Inside a nail drill, a ring that does not spin pushes the spinning chuck's stopper forward to open it, with the motor stopped. In normal running it must stay clear. Please design that ring.

Datum: the common axis of two opposite 2.5 mm hardened dowel pegs, 6 mm long, which the ring holds. Misuse can push each outer end sideways with 160 N while its roller is stopped. Their outer ends sit 9.9 mm from the centre line. They carry rollers whose inner faces are 6.6 mm from it.
- The ring slides 2.24 mm forward and turns 70° in a greased 13.01 mm bore.
- Stopper: 9 mm outside, 6 mm bore. Its rear face is 9.2 mm ahead of the datum with a bit in, 8.8 mm without. It pushes back with up to 94 N.
- A return spring, 12.5 mm outside and 10.5 mm inside, presses back on the ring 5.5 mm ahead of the datum with 16 to 19 N.
- A bearing begins 3.7 mm behind the datum.
- A 5.95 mm spindle spins through the middle.

20,000 a year.

The front face sits 8.1 mm ahead of the pegs. That leaves about 1.1 mm to the stopper with a bit in and 0.7 mm when empty, so nothing rubs while the motor runs.

The 7.8 mm bore clears the spindle by 0.9 mm and still leaves a 0.6 mm wide band against the 9 mm stopper. At 94 N that band carries about 6 MPa. The two meet only at standstill, so 42CrMo4 is used without hardening, turned and blackened.

The body is 12.9 mm across and guided over 8.4 mm, so it slides without tipping much. A 10.2 mm neck in front, 2.6 mm long, centres the return spring and gives it a shoulder.

The pegs are pressed into holes reamed to 2.48 mm, through a wall 2.55 mm thick. Their inner ends lie flush with the bore. Their hold in misuse is to be tested. The rear face stops 0.8 mm short of the bearing.

CAD program (FreeCAD, mm):

```python
"""Roller ring.

The origin is on the centre line at the ring's front face, and +z points forward.
The pegs' axis runs along x, 8.1 mm behind the origin. An _AT is a depth behind the drill's tip.
"""

import FreeCAD as App
import Part
from FreeCAD import Vector

EDGE = 0.2
FRONT_BEARING, FRONT_BEARING_AT = (6, 13, 5), 16  # the spindle's front bearing, 686ZZ: bore, outside and width
REAR_BEARING = (5, 13, 4)
PEG_D = 2.5
LOCK_AT = FRONT_BEARING_AT + FRONT_BEARING[2]
SPINDLE_AT = 1.5
ABUTMENT_L = 0.5
SEAT_L = 1
SPINDLE_SHOULDER = LOCK_AT - SPINDLE_AT
SPINDLE_SEAT = SPINDLE_SHOULDER + ABUTMENT_L + SEAT_L
CHUCK_SPRING = dict(wire=1.4, outer=9, active_coils=8, free_length=25.6, fitted_length=18)
STOPPER_AT = SPINDLE_AT + SPINDLE_SEAT + CHUCK_SPRING["fitted_length"]
STOPPER_L = 5
GAP = 1.4
ROLLER_AT = 55
RING_AT, RING_L, RING_D, RING_BORE = STOPPER_AT + STOPPER_L + GAP, 11, REAR_BEARING[1] - 0.1, 7.8
RING_NECK, RING_NECK_L, PEG_HOLE = 10.2, 2.6, PEG_D - 0.02
RING_OUTLINE = [(RING_NECK - 2 * EDGE, 0), (RING_NECK, EDGE), (RING_NECK, RING_NECK_L), (RING_D - 2 * EDGE, RING_NECK_L), (RING_D, RING_NECK_L + EDGE), (RING_D, RING_L)]

section = [Vector(d / 2, 0, -depth) for d, depth in RING_OUTLINE + [(RING_BORE, RING_L), (RING_BORE, 0)]]
peg_hole = Part.makeCylinder(PEG_HOLE / 2, 2 * RING_D, Vector(-RING_D, 0, RING_AT - ROLLER_AT), Vector(1, 0, 0))

profile = Part.Face(Part.makePolygon(section + [section[0]]))
ring = profile.revolve(Vector(0, 0, 0), Vector(0, 0, 1), 360).cut(peg_hole)

result = ring
Part.show(result)
```
